This panel closes the lower side of a hospital robot between floor and scanner gap, takes kicks from shoes, and carries a strip of light on its top. Heights count from the floor and lengths from the middle of the robot's side: the frame offers a flat upright face with M4 nuts at a height of 198 mm, at −268, −85, 85 and 268 mm, and two steel props reach 45 mm out from it at −135 and 55 mm (135 and −55 mm on the robot's other side), 72 to 100 mm high. A driven wheel stands 20 mm out from that face near the middle; casters 125 mm high swing out sideways beyond about 200 mm either way, a scanner begins at −340 mm and a corner guard at 357 mm. A laser beam sweeps outside the frame at 192 mm and needs a clear view, and the light is 6 mm high. Both sides of the robot should share one tool, for 400 panels a year.

At 400 a year, vacuum-formed ABS needs only one simple mould, and the same panel turned half round fits the other side. The wall is 3 mm, with 3° of draft and 7 mm outer edges.

The panel is 690 mm long and 49 mm deep. A tongue in the middle, 334 mm wide, reaches down to 50 mm from the floor. On both sides of it, arches with a 75 mm radius rise to 150 mm, so the casters swing out underneath.

The top ledge is at 180 mm. With the light on it, it reaches 186 mm and stays under the beam. Only a thin upstand against the frame goes higher, to 209 mm, and it takes the four screws in 5.5 mm holes.

The router trims the lower returns to 20 mm. That frees 29 mm behind them for the wheel, which needs 20. The front's inside is 46 mm from the frame, so a kick bends it 1 mm before the props carry it.

The model, in build123d:

```python
"""Side skirt."""

from functools import cache
from build123d import *

WALL = 3
SKIRT_Z, ARCH_Z, LEDGE_Z, UPSTAND_Z = 50, 150, 180, 209
SKIRT_DEPTH, SKIRT_RETURN, SKIRT_DRAFT, SKIRT_EDGE = 49, 20, 3, 7
BAND_R, TONGUE_R, LEDGE_CUT, LEDGE_GAP = 10, 14, LEDGE_Z - 13, 6
SKIRT_SCREW_Z, SKIRT_HOLE = 198, 5.5
SIDE_SKIRT = dict(ends=(-335, 355), tongue=167, arch=75, upstand=280, screws=(-268, -85, 85, 268))
ADD, CUT = Mode.ADD, Mode.SUBTRACT


def at_x(x):
    return Plane.YZ.offset(x)


def at_z(z):
    return Plane.XY.offset(z)


def top_edges(part):
    return part.edges().group_by(Axis.Z)[-1]


def grow(sketch, plane, depth, mode):
    extrude(sketch, amount=depth, dir=tuple(map(abs, plane.z_dir)), mode=mode)


def slab(plane, u0, u1, v0, v1, depth, r=0, mode=ADD):
    """A rectangular pad or pocket."""
    with BuildSketch(plane) as outline:
        with Locations(((u0 + u1) / 2, (v0 + v1) / 2)):
            Rectangle(abs(u1 - u0), abs(v1 - v0))
        if r:
            fillet(outline.vertices(), r)
    grow(outline.sketch, plane, depth, mode)


def polygon(plane, corners, r=0):
    with BuildSketch(plane) as outline:
        with BuildLine():
            FilletPolyline(*corners, radius=r, close=True) if r else Polyline(*corners, close=True)
        make_face()
    return outline.sketch


def prism(plane, corners, depth, r=0, mode=ADD):
    grow(polygon(plane, corners, r), plane, depth, mode)


def pins(plane, points, d, depth, mode=ADD):
    with BuildSketch(plane) as circles:
        with Locations(*points):
            Circle(d / 2)
    grow(circles.sketch, plane, depth, mode)


def holes(plane, points, d, depth):
    pins(plane, points, d, depth, CUT)


def skirt_outline(ends, tongue, arch):
    a, b = ends
    corners = [(a, LEDGE_Z), (a, ARCH_Z), (-tongue, ARCH_Z), (-tongue, SKIRT_Z), (tongue, SKIRT_Z), (tongue, ARCH_Z), (b, ARCH_Z), (b, LEDGE_Z)]
    return polygon(Plane.XY, corners, [BAND_R, BAND_R, arch, TONGUE_R, TONGUE_R, arch, BAND_R, BAND_R])


@cache
def skirt_form(ends, tongue, arch, inset):
    """A skirt lies with y up and z outward from the frame."""
    with BuildPart() as form:
        with BuildSketch():
            add(skirt_outline(ends, tongue, arch))
            if inset:
                offset(amount=-inset)
        extrude(amount=SKIRT_DEPTH - inset, taper=SKIRT_DRAFT)
        fillet(top_edges(form), SKIRT_EDGE - inset)
    return form.part


def skirt(ends, tongue, arch, upstand, screws, windows=()):
    with BuildPart() as panel:
        add(skirt_form(ends, tongue, arch, 0))
        prism(at_x(-upstand), [(LEDGE_Z - 1, 0), (UPSTAND_Z, 0), (UPSTAND_Z, WALL), (LEDGE_Z + 0.6, WALL), (LEDGE_Z - 1, WALL + 1.6)], 2 * upstand)
        add(skirt_form(ends, tongue, arch, WALL), mode=CUT)
        slab(at_z(0), ends[0] - 1, ends[1] + 1, 0, LEDGE_CUT, SKIRT_DEPTH - SKIRT_RETURN, mode=CUT)  # room for wheels and casters
        for side, end in zip((-1, 1), ends):
            slab(at_z(0), side * upstand, end + side, 0, UPSTAND_Z, LEDGE_GAP, mode=CUT)
        holes(at_z(0), [(u, SKIRT_SCREW_Z) for u in screws], SKIRT_HOLE, WALL)
        for w, h, z in windows:
            slab(at_z(SKIRT_DEPTH), -w / 2, w / 2, z - h / 2, z + h / 2, -WALL, 8, CUT)
    return panel.part


result = skirt(**SIDE_SKIRT)
```
